- Lines the hollow roll joint of a robot's forearm: it keeps a torch cable and four leads off the fast-turning gearing, and closes the belt room behind. Datum: front face of the joint's output; distances run rearward.
- Output: seat 72 mm diameter, 11 deep. The tube turns with it, ±150° at up to 294°/s, and nothing else holds it.
- Gearing round it: bore 55 at its narrowest, from 13 to 154, at up to 2,450 rpm. No contact allowed.
- Lip seal for a 53 mm shaft, from 165.2 to 175.2, centred on the tube at assembly.
- Contents: cable 28 mm, leads 4.5 mm beside it, 43 mm over all.
- Load: rubbing and side pressure of the cable. Belt dust and some grease outside.
- Yearly need: 200.

Between a 43 mm bundle and a 55 mm spinning bore there is little room for a wall. The seal fixes 53 mm outside, which leaves 1 mm of air all round. A 50 mm bore then gives a 1.5 mm wall and room for the bundle to shift.

The tube is held at one end only, so it is steel: C45 stays stiff at that wall and gives the lip seal a harder track than aluminium. It is turned from hollow bar, the seal's track is ground, and the whole is blackened.

The head is 72.07 mm across and 11 mm long, pressed into the 72 mm seat. The 0.07 mm of interference alone carries the tube, and the full seat depth keeps it straight. The total length is 178.2 mm, so the rear end stands 3 mm beyond the seal and the lip never runs on an edge. The ends are chamfered 0.5 mm.

CAD program (build123d, mm):

```python
"""Guide tube. z runs forward along the joint's axis; the front face of the joint's output lies at z = 249."""

from build123d import *

DRIVE_FIT = 0.07


def sharp(points):
    return Face(Wire.make_polygon([Vector(p) for p in points]))


def stepped(steps, inside=False, edge=0.5):
    """The line (r, z) of steps (diameter, from, to), with a lead-in at each edge that stands out. A fourth size is a lead-in of its own at the step's end."""
    points, way = [], 1 if inside else -1
    for k, (d, start, end, *own) in enumerate(steps):
        wide, long = own[0] if own else (edge, edge)
        free = [not 0 <= j < len(steps) or (steps[j][0] - d) * way >= 3 * edge for j in (k - 1, k + 1)]
        points += [(d / 2 + way * edge, start), (d / 2, start + edge)] if free[0] else [(d / 2, start)]
        points += [(d / 2, end - long), (d / 2 + way * wide, end)] if free[1] else [(d / 2, end)]
    return points


def section(outside, inside=(), edge=0.5):
    """The half section of a turned piece about z."""
    bore = stepped(inside, True, edge) if inside else [(0, outside[0][1]), (0, outside[-1][2])]
    return sharp([(r, 0, z) for r, z in stepped(outside, False, edge) + bore[::-1]])


GASKET_GAP = 1.2
BARREL_X = (90, 245)
REAR_THICK = 5
REAR_X = BARREL_X[0] - GASKET_GAP - REAR_THICK
J4_FACE_X = 249
J4_SEAL = (53, 68, 10)
GUIDE_SEAT = (72, 238)
GUIDE_TUBE = [(J4_SEAL[0], REAR_X - 13, GUIDE_SEAT[1]), (GUIDE_SEAT[0] + DRIVE_FIT, GUIDE_SEAT[1], J4_FACE_X)], [(50, REAR_X - 13, J4_FACE_X)]
profile = GUIDE_TUBE
edge = 0.5

with BuildPart() as piece:
    revolve(section(*profile, edge), Axis.Z)

result = piece.part
```
